One of two shells that enclose and carry an exoskeleton's hip drive. It sits on the wearer's side of the left leg and the outer side of the right.

- Datum: hip pivot, on the plane where the shells meet; x to the ball screw, y along it.
- Pivot bearing: 37 × 9 mm, from 12 to 21 mm off that plane.
- Drive frame, face at 14 mm: M4 threads at (86, 146.5), (86, −30.5), (88.5, 53); 5 mm dowels at (37.5, 146.5), (76.5, 146.5), (76.5, −30.5), their holes reamed through frame and shell once these are screwed together.
- Moving inside: a 39 mm crank from +40° to −115°, its pin reaching 14.6 mm off the plane; a carriage along x = 57, its ends reaching 15.4 mm. The leg's link, 20 mm thick, leaves downward and swings forward with the crank, 95° ahead of it: from −55° to −210°.
- Pelvis bar, wearer's side: end 14 × 54 mm, centred at (124, 90), tilted 15°, two M8 bolts 36 mm apart.
- A 7 mm cable enters on the wearer's side, 50 mm from the pivot at 80°.
- Stops: two 8 mm posts between the shells, tapped M4, 33 mm from the pivot at 74° and 103°.
- Screwed to the outside: on the boss, the hip pad (wearer's side) or the angle sensor's cover (outer side), two M3 22.5 mm from the pivot at −10° and 170°; the motor cap, M3 at (33, 108); on the wearer's side two cable clips, M4 at (36, 76) and (72, 52).
- Load: 3.1 kN screw thrust; 95 N m into the bar.
- 200 a year.

The shell carries bearing, frame and pelvis bar in one piece, so the positions of bearing and bar come from one machining job. The frame's is fixed when its dowel holes are reamed through both. It is milled from 7075 plate, tumbled and anodised.

It is 18 mm deep with a 4 mm face against the frame. Curved and straight races run deeper, down to a 1.7 mm skin, where the crank pin and the carriage's ends pass. A 52 mm boss rises to 23 mm and gives the bearing a seat 7.8 mm long with a lip behind it.

The ear for the pelvis bar has a pocket 2 mm deep that takes the bar's 14 mm thickness. Without it, 95 N m on bolts 36 mm apart would put 2.6 kN of shear on each. On the other leg the same recess seats the bolt heads, so one shape serves both sides. The cable hole and the M3 threads round the boss are likewise used on either side.

The part in CadQuery (millimetres):

```python
"""Hip shell B."""

import math
import cadquery as cq

HIP_RANGE = (-20, 135)
PITCH = {3: 0.5, 4: 0.7, 5: 0.8, 6: 1, 8: 1.25, 10: 1.5, 18: 1}
CLEAR = {3: 3.4, 4: 4.5, 5: 5.5, 6: 6.6, 8: 9}
DOWEL = 5
HIP_TILT = 15
SCREW_X = 57
TONGUE = 17
CIRCLIP = (9, 5.7, 0.7)
HIP_CRANK_R = 39
HIP_CRANK = 20  # crank angle with the leg straight
ROD_THICK = 4
ROD_Z = TONGUE / 2 + 0.2
RACE_WIDTH = 14
FRAME_HALF = 14
FRAME_TOP = 152
FRAME_SCREWS, FRAME_DOWELS = [(86, 146.5), (86, -30.5)], [(37.5, 146.5), (76.5, 146.5), (76.5, -30.5)]  # a dowel on each side of the thrust
SPINE_SCREW = (88.5, 53)  # steadies the carriage's rail against the side force of the hip's short rod
PIVOT = (20, 37, 9)
PIVOT_SEAT = PIVOT[1] - 0.01
SHELL_HALF, SHELL_WALL, SHELL_SKIN, SHELL_EDGE = 18, 2.5, 1.7, 2
SHELL_BACK, SHELL_NECK = 95, 24
BEARING_Z = 12
BOSS_Z = 23
BOSS_R = 26
SEAT_R = 22.5
SEAT_Z = ROD_Z + ROD_THICK + 0.5
HIP_NOSE = -30
HIP_CHIN = -52
HIP_CORNER = 24
POST_R = 33
HIP_POSTS = (74, 103)
SENSOR_ANGLE, PORT_R, HIP_PORT, SENSOR_SCREW_R = 80, 50, 14, 22.5
HIP_BADGE = (64, 14)
HIP_CLIPS = [(36, 76), (72, 52)]
CAP_SKIRT = 100
SKIRT_SCREW = (33, 108)
PACK_Y = 112
BEAM_Y = 55
SLIDE_Z = 24
SLIDE_THICK = 14
SLIDE_BOLT = 18
EAR_HALF, EAR_POCKET, EAR_KEY, EAR_SPOT = (12, 34), (SLIDE_THICK + 0.12, 61), 2, 15.5  # the pelvis bar's end is keyed into the ear


def polar(radius, angle):
    return radius * math.cos(math.radians(angle)), radius * math.sin(math.radians(angle))


def turned(x, y, angle):
    c, s = polar(1, angle)
    return x * c - y * s, x * s + y * c


def level(z):
    return cq.Workplane("XY", origin=(0, 0, z))


def underneath(z):
    """A workplane that looks down, for holes that go up; its y is reversed."""
    return cq.Workplane(cq.Plane(origin=(0, 0, z), xDir=(1, 0, 0), normal=(0, 0, -1)))


def outline(corners):
    """Draws a closed polygon; a corner's third number is its radius."""
    points = [cq.Vector(c[0], c[1]) for c in corners]
    path = cq.Workplane("XY")
    for k, corner in enumerate(corners):
        here = points[k]
        stops = [here]
        if len(corner) == 3:
            back = (points[k - 1] - here).normalized()
            on = (points[(k + 1) % len(points)] - here).normalized()
            half = math.acos(back.dot(on)) / 2
            reach, bulge = corner[2] / math.tan(half), corner[2] / math.sin(half) - corner[2]
            stops = [here + back * reach, here + (back + on).normalized() * bulge, here + on * reach]
        if k == 0:
            path = path.moveTo(stops[0].x, stops[0].y)
        else:
            path = path.lineTo(stops[0].x, stops[0].y)
        if len(stops) == 3:
            path = path.threePointArc((stops[1].x, stops[1].y), (stops[2].x, stops[2].y))
    return path.close()


def on_hip(y, z):
    """A point behind and above the hip axis, on the hip shell."""
    return turned(y, z, HIP_TILT)


EAR_Y = PACK_Y + SLIDE_Z + SLIDE_THICK / 2
EAR_BOLTS = [on_hip(EAR_Y, BEAM_Y + z) for z in (-SLIDE_BOLT, SLIDE_BOLT)]
PORT = polar(PORT_R, SENSOR_ANGLE)
SENSOR_SCREWS = [polar(SENSOR_SCREW_R, SENSOR_ANGLE + a) for a in (-90, 90)]
HIP_SHELL_SCREWS = [*FRAME_SCREWS, SPINE_SCREW] + [polar(POST_R, a) for a in HIP_POSTS]
HIP_MOUTH = [(-60, 62), (-10, 34), (68, -40), (80, -40), (97, -70), (-60, -70)]  # a finger has room behind the extended thigh


def hip_body(top):
    return [(SHELL_BACK, top, 3), (SHELL_NECK, top, 3), (SHELL_NECK, 82, 12), (HIP_NOSE, 38, 28), (HIP_NOSE, HIP_CHIN, HIP_CORNER), (SHELL_BACK, HIP_CHIN, 16)]


def race():
    """The crank pin's path, as a closed slot."""
    first, last = HIP_CRANK - HIP_RANGE[0] + 3, HIP_CRANK - HIP_RANGE[1] - 3
    middle = (first + last) / 2
    half = (CIRCLIP[0] + 3) / 2
    inner, outer = HIP_CRANK_R - half, HIP_CRANK_R + half
    (x0, y0), (dx0, dy0) = polar(HIP_CRANK_R, first), polar(half, first + 90)
    (x1, y1), (dx1, dy1) = polar(HIP_CRANK_R, last), polar(half, last - 90)
    return (
        cq.Workplane("XY")
        .moveTo(*polar(outer, first))
        .threePointArc(polar(outer, middle), polar(outer, last))
        .threePointArc((x1 + dx1, y1 + dy1), polar(inner, last))
        .threePointArc(polar(inner, middle), polar(inner, first))
        .threePointArc((x0 + dx0, y0 + dy0), polar(outer, first))
        .close()
    )


back, front, low, high = EAR_Y + EAR_HALF[0], EAR_Y - EAR_HALF[0], BEAM_Y - EAR_HALF[1], BEAM_Y + EAR_HALF[1]
ear = [(SHELL_BACK, 32, 15), (*on_hip(back, low), 8), (*on_hip(back, high), 6), (*on_hip(front, high), 6), (*on_hip(front, BEAM_Y + 10), 5), (SHELL_BACK, CAP_SKIRT - 4, 5)]
reliefs = [[(-14, -46, 6), (66, -46, 6), (66, -18, 6), (88, -18, 6), (88, 48, 6), (30, 48, 6), (30, -30, 30), (-24, -30, 4)],
           [(42, 58, 6), (88, 58, 6), (88, 138, 6), (42, 138, 6)],
           [(98, 42, 5), (121, 57, 5), (108, 88, 5), (98, 88, 5)]]
skin = SHELL_HALF - SHELL_SKIN
plate = SHELL_HALF - FRAME_HALF

part = outline(hip_body(FRAME_TOP) + ear).extrude(SHELL_HALF).faces(">Z").edges().fillet(SHELL_EDGE)
part = part.cut(outline(hip_body(FRAME_TOP + 20)).offset2D(-SHELL_WALL).extrude(FRAME_HALF))
part = part.cut(cq.Workplane("XY").polyline(HIP_MOUTH).close().extrude(FRAME_HALF))

for relief in reliefs:
    part = part.cut(outline(relief).extrude(skin))
# Races clear the ends of the crank pin and of the trunnions.
part = part.cut(race().extrude(skin))
part = part.cut(cq.Workplane("XY").center(SCREW_X, 50).slot2D(2 * 52 + RACE_WIDTH, RACE_WIDTH, 90).extrude(skin))

part = part.union(level(SEAT_Z).circle(SEAT_R).extrude(FRAME_HALF - SEAT_Z))
part = part.union(level(SHELL_HALF).circle(BOSS_R).extrude(BOSS_Z - SHELL_HALF))
part = part.union(level(SHELL_HALF).center(*HIP_BADGE).circle(22).extrude(1))

part = (
    part
    .copyWorkplane(underneath(SEAT_Z))
    .pushPoints([(0, 0)])
    .cskHole(PIVOT_SEAT, PIVOT_SEAT + 2 * 0.3, 90, depth=BEARING_Z + PIVOT[2] - SEAT_Z)
    .copyWorkplane(underneath(BEARING_Z))
    .pushPoints([(0, 0)])
    .hole(PIVOT[1] - 4, BOSS_Z - BEARING_Z)
    .copyWorkplane(underneath(FRAME_HALF))
    .pushPoints([(x, -y) for x, y in FRAME_DOWELS])
    .cskHole(DOWEL, DOWEL + 2 * 0.3, 90, depth=plate)
)

# Blind threads, with the tap drill two pitches deeper.
part = (
    part
    .copyWorkplane(level(BOSS_Z))
    .pushPoints(SENSOR_SCREWS)
    .hole(3, 5.5)
    .copyWorkplane(level(BOSS_Z))
    .pushPoints(SENSOR_SCREWS)
    .hole(3 - PITCH[3], 5.5 + 2 * PITCH[3])
)

top = level(SHELL_HALF)
part = part.copyWorkplane(top).pushPoints(HIP_SHELL_SCREWS).cskHole(CLEAR[4], 2.24 * 4, 90, depth=plate)
part = part.copyWorkplane(top).pushPoints([PORT]).hole(HIP_PORT, plate)
part = part.copyWorkplane(top).pushPoints([SKIRT_SCREW]).hole(3, plate)
part = part.copyWorkplane(top).pushPoints(HIP_CLIPS).hole(4, plate)

pocket = (
    cq.Workplane("XY")
    .box(*EAR_POCKET, EAR_KEY, centered=(True, True, False))
    .edges("|Z")
    .fillet(3.2)
    .rotate((0, 0, 0), (0, 0, 1), HIP_TILT)
    .translate((*on_hip(EAR_Y, BEAM_Y), SHELL_HALF - EAR_KEY))
)
part = part.cut(pocket)
part = part.copyWorkplane(top).pushPoints(EAR_BOLTS).cboreHole(CLEAR[8], EAR_SPOT, EAR_KEY, depth=SHELL_HALF)

result = part.mirror("XY")
```
